The holder carries a fibre plug's ceramic ferrule and lets it spring back on mating. Take its front face as datum, sizes in mm.

The ferrule is 1.249 in diameter and 6.5 long, and its tip must stand 4.95 in front. The housing offers a 60° conical seat, 2.3 at its small end and in line with a cone 1.9 across at the datum, then a hexagonal guide 2.8 over flats. A spring, 1.45 inside and 2.15 outside, pushes forward on a face 2.15 behind the datum. Further back, starting at 4.65, a soft tube of 1.05 bore and 0.1 wall must stay on by itself; with it on, nothing may foul the spring's bore.

The glass, in a 0.6 buffer, is fed in blind from behind through this tube, after epoxy. Spring force reaches about 7 N at full travel. The ferrule must never loosen or turn. 800,000 a year.

Hexagon bar, 2.6 mm over flats, already has the section that keeps the holder from turning in its guide. I use free-cutting brass C360, turned and nickel-plated.

The front is a 60° cone that centres on the housing's seat. Behind it the hexagon ends in a flat face for the spring. The ferrule presses 1.55 mm deep into a 1.235 mm seat, an interference of 0.014 mm, with a countersunk mouth to start it straight. A 1.15 mm relief behind the seat takes chips, and later epoxy.

The 1.35 mm stem runs inside the spring. The tail is 1.08 mm with a 1.14 mm barb, so the soft tube stretches on and stays. A 0.7 mm bore passes the buffer. Its rear mouth opens to 0.95 mm in a tip of 1.02 mm, which leaves a rim of only 0.035 mm for the glass to stub on.

CAD program (CadQuery, mm):

```python
"""Holder. The front face, the brief's datum, lies at x = 3.15, and x runs toward the rear."""

from math import radians, tan
import cadquery as cq

CATCH_X = 8.6
FERRULE_OUT = 4.95
TIP_X = CATCH_X - 10.4
FERRULE_L = 6.5
HOLDER_X, SEAT_END, FLANGE_END, STEM_END, TAIL_END = TIP_X + FERRULE_OUT, TIP_X + FERRULE_L, 5.3, 7.8, 9.6
HOLDER_FACE = 1.9
CONE = 30
CONE_L = 1.15
HEX = 2.6
CONE_D = HOLDER_FACE + 2 * CONE_L * tan(radians(CONE))
STEM_D, TAIL_D, BARB_X, BARB_D, TAIL_TIP_D = 1.35, 1.08, 9.0, 1.14, 1.02
SEAT_D, SEAT_MOUTH, RELIEF_D, RELIEF_L = 1.235, 1.4, 1.15, 0.25  # the room behind the seat takes chips, and later epoxy
HOLDER_BORE, FUNNEL_D, LEAD_ANGLE = 0.7, 0.95, 60  # the funnel leaves a rim too narrow for the glass to stub on


def turned(*outline):
    """Revolves an outline of (x, diameter) about the fibre's axis."""
    return (
        cq.Workplane("XY")
        .polyline([(x, d / 2) for x, d in outline])
        .close()
        .revolve(360, (0, 0, 0), (1, 0, 0))
    )


def coned_hexagon(flats, start, end):
    """The holder's flange: a hexagon whose front is turned to a cone."""
    side = flats * tan(radians(30))
    return (
        cq.Workplane("YZ")
        .workplane(offset=start)
        .polyline([(side, 0), (side / 2, flats / 2), (-side / 2, flats / 2),
                   (-side, 0), (-side / 2, -flats / 2), (side / 2, -flats / 2)])
        .close()
        .extrude(end - start)
        .intersect(turned((HOLDER_X, 0), (HOLDER_X, HOLDER_FACE), (HOLDER_X + CONE_L, CONE_D), (end, CONE_D), (end, 0)))
    )


holder = (
    coned_hexagon(HEX, HOLDER_X, FLANGE_END)
    .union(turned((FLANGE_END, 0), (FLANGE_END, STEM_D), (STEM_END, STEM_D), (STEM_END, TAIL_D), (BARB_X, TAIL_D), (BARB_X, BARB_D),
                  (TAIL_END, TAIL_TIP_D), (TAIL_END, 0)))
    .faces(">X").workplane()
    .cskHole(HOLDER_BORE, FUNNEL_D, LEAD_ANGLE)
    .faces("<X").workplane()
    .cskHole(SEAT_D, SEAT_MOUTH, LEAD_ANGLE, SEAT_END - HOLDER_X)
    .faces("<X").workplane()
    .hole(RELIEF_D, SEAT_END + RELIEF_L - HOLDER_X)
)

result = holder
```
